- Turns a gear motor's output into a step: it carries a wheel, used as a foot, round the shaft.
- Datum: the robot's middle plane, on the shaft's axis.
- The shaft is acetal and ends at 18.5 mm. A round blind hole in its end is 1.94 mm across and 7 mm deep.
- The wheel is 3.6 mm wide, with its middle at 33 mm and its axis 27 mm from the shaft's. Its ribbed through bore grips a 1.9 mm pin.
- The wheel must turn with the shaft.
- Worst load: the shaft stalls at 0.147 N m with the wheel held by hand, which is 5.4 N at the wheel.
- Both joints are pushed together by hand, once.
- Indoor toy, handled by children.
- 100,000 pieces a year.

Two parallel pins 27 mm apart, joined by an arm, can be one piece of wire bent into a Z. C45 wire of 1.9 mm fits both the wheel and the hole. It is bent on a wire former and nickel plated.

Each leg is 13 mm. The inner one goes 7 mm into the shaft, which puts the arm at 24.5 mm. The outer one ends at 37.5 mm, 2.7 mm past the wheel. The bends have a 2.5 mm radius, so the straight part begins 4.2 mm before the wheel. Both ends have 0.3 mm chamfers to find their holes.

At stall the inner bend carries 147 N mm of bending and 46 N mm of twist, about 225 MPa. Hard-drawn wire takes that.

Plain wire would be 0.04 mm loose in the 1.94 mm hole and carry none of the 0.147 N m, so the inner leg is knurled in a separate step after bending. The knurl is straight, 2.05 mm over the crests and 0.1 mm deep at 0.4 mm pitch, from 1.5 to 3.3 mm from the inner tip. The crests bite 0.055 mm into the acetal. To slip, they must shear what lies between them, about 5 mm² at 1 mm from the axis, which at 50 MPa takes 0.25 N m.

CAD program (build123d, mm):

```python
"""Crank. A Z of wire: the inner leg on the z axis, the outer one a throw away along x. The inner leg is knurled near its tip.

z = 0 is the inner leg's tip, 11.5 mm out from the robot's middle plane.
"""

from build123d import *

WIRE_D, WIRE_CHAMFER = 1.9, 0.3  # the plain wire slides into the end holes of the TT shaft
THROW = 27
CRANK_LEG = 13
CRANK_R = 2.5
KNURL_D, KNURL_DEPTH, KNURL_CRESTS = 2.05, 0.1, 16  # over the crests, which are 0.4 apart and bite into the shaft's hole
KNURL_AT, KNURL_L = 1.5, 1.8  # from the tip of the inner leg

with BuildPart() as crank:
    with BuildLine():
        FilletPolyline((0, 0, 0), (0, 0, CRANK_LEG), (THROW, 0, CRANK_LEG), (THROW, 0, 2 * CRANK_LEG), radius=CRANK_R)
    with BuildSketch():
        Circle(WIRE_D / 2)
    sweep()
    ends = crank.faces().filter_by(Plane.XY)
    chamfer([end.edge() for end in ends], WIRE_CHAMFER)
    with Locations((0, 0, KNURL_AT + KNURL_L / 2)):  # the knurl takes the place of this length of plain wire
        Cylinder(WIRE_D, KNURL_L, mode=Mode.SUBTRACT)
    with BuildSketch(Plane.XY.offset(KNURL_AT)):
        Polygon(*[Vector(KNURL_D / 2 - KNURL_DEPTH * (k % 2), 0, 0).rotate(Axis.Z, 180 * k / KNURL_CRESTS) for k in range(2 * KNURL_CRESTS)], align=None)
    extrude(amount=KNURL_L)

result = crank.part
```
